Please draw the lever that makes a musical figure strum. It rocks on a fixed 5 mm rod, which is the datum: y back, z up.

Above and behind the rod turns a ten-lobed cam, 2 mm thick, centred at (20, 8.15). Its mean radius is 12.5 mm and its lobes reach about 13.1 mm. At 16 rpm they give a follower of 1.5 mm nose radius about 1.1 mm of travel. At (56, 4) the lever must pull a thin upright rod down by 3.8 mm at each lobe. That rod is held in a swivel 5 mm in diameter, which has to turn in the lever.

The rod's return pull is about 1 N by estimate. The lever works in the cam's plane, and may not touch the cam anywhere but at the nose. It is oiled, runs indoors and makes about 160 strokes a minute. We build 40 figures a year.

The stroke has to grow from 1.1 to 3.8 mm, about 3.4 times. The swivel is 56 mm from the pivot, so the nose belongs 16.4 mm from it. I put it where the line from the pivot just touches the nose's circle round the cam. There the cam pushes square to the lever.

The cam stands in the straight way to the swivel, so the lever dips beneath it and climbs again behind. At least 1.5 mm stays free between its bars and the lobes.

Loads are small. With 1 N at the swivel, the cam presses on the nose with 3.4 N. The bar carries most at the nose's branch, on the pivot's side: about 48 N mm, or 17 MPa in a section of 3.4 × 1.5 mm. I use C45 sheet for a nose that wears slowly.

It is laser-cut in one flat piece. The pivot and the swivel's eye are reamed to 5.03 mm, inside bosses of 9 and 8 mm.

The part in OpenSCAD (millimetres):

```openscad
// Strum lever, drawn flat: the rod's axis is the origin, x points back (the brief's y) and y points up (the brief's z).
// The places below are (back, up) from another origin, in which the rod stands at LEVERS.

$fn = 96;

function polar(r, degrees, about = [0, 0]) = about + r * [cos(degrees), sin(degrees)];

REAMED = 0.03;
MODULE = 0.5;
PINION_SHIFT = 0.3;
GREAT_TEETH = 96;
PINION_TEETH = 12;
BARREL = [22, 50];
SECOND = BARREL + [0, ((GREAT_TEETH + PINION_TEETH) / 2 + PINION_SHIFT) * MODULE];
STRUM_CAM_R = 12.5;
LEVERS = [2, 69];
LEVER_T = 1.5;
LEVER_ROD_D = 5;
STRUM_NOSE_R = 1.5;
STRUM_KNEES = [[19, 59.5], [36, 60]];
EYE_BOSS = 3.4;
ROD_FOOT = [58, 73];
SWIVEL_D = 5;
SWIVEL_EYE = 8;

// A bar with round ends from one point of a sketch to another.
module strut(a, b, width) {
    hull()
        for (at = [a, b])
            translate(at) circle(d = width);
}

function bearing_of(point, origin = [0, 0]) = atan2(point[1] - origin[1], point[0] - origin[0]);

// A piece of sheet; holes are [place, diameter].
module flat(thickness, holes = []) {
    linear_extrude(height = thickness)
        difference() {
            children();
            for (hole = holes)
                translate(hole[0]) circle(d = hole[1]);
        }
}

// Where the line from the levers' rod touches the circle that the nose's centre keeps from the strum cam.
function strum_nose() =
    let (reach = STRUM_CAM_R + STRUM_NOSE_R, apart = norm(SECOND - LEVERS))
    polar(sqrt(pow(apart, 2) - pow(reach, 2)), bearing_of(SECOND, LEVERS) - asin(reach / apart), LEVERS);

// A lever about its rod; bars are [from, to, width], and each eye takes a swivel.
module lever(bars, hub, eyes = []) {
    holes = concat(
        [[[0, 0], LEVER_ROD_D + REAMED]],
        [for (at = eyes) [at - LEVERS, SWIVEL_D + REAMED]]
    );
    flat(LEVER_T, holes)
        union() {
            circle(d = hub);
            for (bar = bars)
                strut(bar[0] - LEVERS, bar[1] - LEVERS, bar[2]);
            for (at = eyes)
                translate(at - LEVERS) circle(d = SWIVEL_EYE);
        }
}

path = concat([LEVERS], STRUM_KNEES, [ROD_FOOT]);

lever(
    concat(
        [for (i = [0 : len(path) - 2]) [path[i], path[i + 1], EYE_BOSS]],
        [[STRUM_KNEES[0], strum_nose(), 2 * STRUM_NOSE_R]]
    ),
    LEVER_ROD_D + 4,
    [ROD_FOOT]
);
```
